- Keeps a robot's battery upright on its trunk; the pack must drop in and lift out by hand.
- Battery: 32 × 24.5 × 71 mm, 90 g, soft-cased, leads at the top.
- Datum: the pocket's centre on the trunk's flat top, x forward. Screws of 2.9 mm come up through the trunk at x = −37 and +14 on the centreline and reach 7.5 mm above it. A raised key, 14 × 4 × 1.2 mm, lies at the datum along x.
- Room: 21 mm forward and 18 mm to each side. A swinging tail leaves 21 mm rearward, except for a strip 12 mm wide on the centreline, free to x = −44.
- Handling shocks of 3 g, about 2.6 N from the pack.
- Three a year, indoors.

Soft cells and screw points decide the base. The screws reach 7.5 mm up, so I put the floor at 10 mm: the forward pilot hole stops at 8.4 mm and leaves 1.6 mm of plastic under the pack.

The block is 38 × 31 mm with 2.4 mm walls, which gives the pack 0.6 mm of play at each end and 0.85 mm at each side. At 49.4 mm high it holds 39.4 mm of the battery and leaves 31.6 mm to grip. Nothing locks the pack in, so it can fall out if the robot is turned over.

The rear screw lies outside the block, so a lug 6.4 mm wide runs back to it inside the free strip, with 3 mm blends at its root. A keyway with 0.2 mm of play a side fits over the key. I print it in PLA, mouth upward, so the walls need no supports.

CAD program (CadQuery, mm):

```python
"""Battery pocket."""

import math

import cadquery as cq

FIT, LEAD_IN, BED_EDGE = 0.2, 0.3, 0.4
TAPPING_PILOT = 2.4
PILOT_DEEP = 8.4
FOOT_LENGTH, FOOT_WIDTH = 38, 31
LUG_LENGTH, LUG_WIDTH, LUG_HEIGHT, LUG_ROOT = 23, 6.4, 10.4, 3
FOOT_SCREWS = [(-37, 0), (14, 0)]
KEY_LENGTH, KEY_WIDTH, KEY_HEIGHT = 14, 4, 1.2
POCKET_HEIGHT = 49.4
POCKET_WALL = 2.4
POCKET_FLOOR = 10  # keeps the screw's tip from the cells


def make_foot(height):
    """A block with a screw lug, a keyway and two pilot holes."""
    wall = -FOOT_LENGTH / 2
    lug = (
        cq.Workplane()
        .center(wall - LUG_LENGTH / 2, 0)
        .rect(LUG_LENGTH, LUG_WIDTH)
        .extrude(LUG_HEIGHT)
    )
    foot = (
        cq.Workplane()
        .rect(FOOT_LENGTH, FOOT_WIDTH)
        .extrude(LUG_HEIGHT)
        .union(lug)
        .edges("|Z")
        .edges(cq.selectors.BoxSelector((wall - 1, -LUG_WIDTH, 0), (wall + 1, LUG_WIDTH, LUG_HEIGHT)))
        .fillet(LUG_ROOT)
        .faces("<Z")
        .edges()
        .chamfer(BED_EDGE)
    )
    block = (
        cq.Workplane(origin=(0, 0, LUG_HEIGHT))
        .rect(FOOT_LENGTH, FOOT_WIDTH)
        .extrude(height - LUG_HEIGHT)
    )
    # The lug's top blends into the wall.
    mid = LUG_ROOT * math.sqrt(0.5)
    blend = (
        cq.Workplane("XZ")
        .moveTo(wall - LUG_ROOT, LUG_HEIGHT)
        .lineTo(wall, LUG_HEIGHT)
        .lineTo(wall, LUG_HEIGHT + LUG_ROOT)
        .threePointArc(
            (wall - LUG_ROOT + mid, LUG_HEIGHT + LUG_ROOT - mid),
            (wall - LUG_ROOT, LUG_HEIGHT),
        )
        .close()
        .extrude(LUG_WIDTH / 2, both=True)
    )
    keyway = (
        cq.Workplane()
        .slot2D(KEY_LENGTH + 2 * FIT, KEY_WIDTH + 2 * FIT)
        .extrude(KEY_HEIGHT + 0.4)
    )
    foot = foot.union(block).union(blend).cut(keyway)
    for place, depth in zip(FOOT_SCREWS, (LUG_HEIGHT, PILOT_DEEP)):
        foot = foot.cut(cq.Workplane().pushPoints([place]).circle(TAPPING_PILOT / 2).extrude(depth))
    return foot


cavity = (
    cq.Workplane(origin=(0, 0, POCKET_FLOOR))
    .rect(FOOT_LENGTH - 2 * POCKET_WALL, FOOT_WIDTH - 2 * POCKET_WALL)
    .extrude(POCKET_HEIGHT)
)
mouth_x, mouth_y = (FOOT_LENGTH - POCKET_WALL) / 2, (FOOT_WIDTH - POCKET_WALL) / 2
pocket = (
    make_foot(POCKET_HEIGHT)
    .cut(cavity)
    .faces(">Z")
    .edges(
        cq.selectors.BoxSelector(
            (-mouth_x, -mouth_y, POCKET_HEIGHT - 1),
            (mouth_x, mouth_y, POCKET_HEIGHT + 1),
        )
    )
    .chamfer(LEAD_IN)
)

result = pocket
```
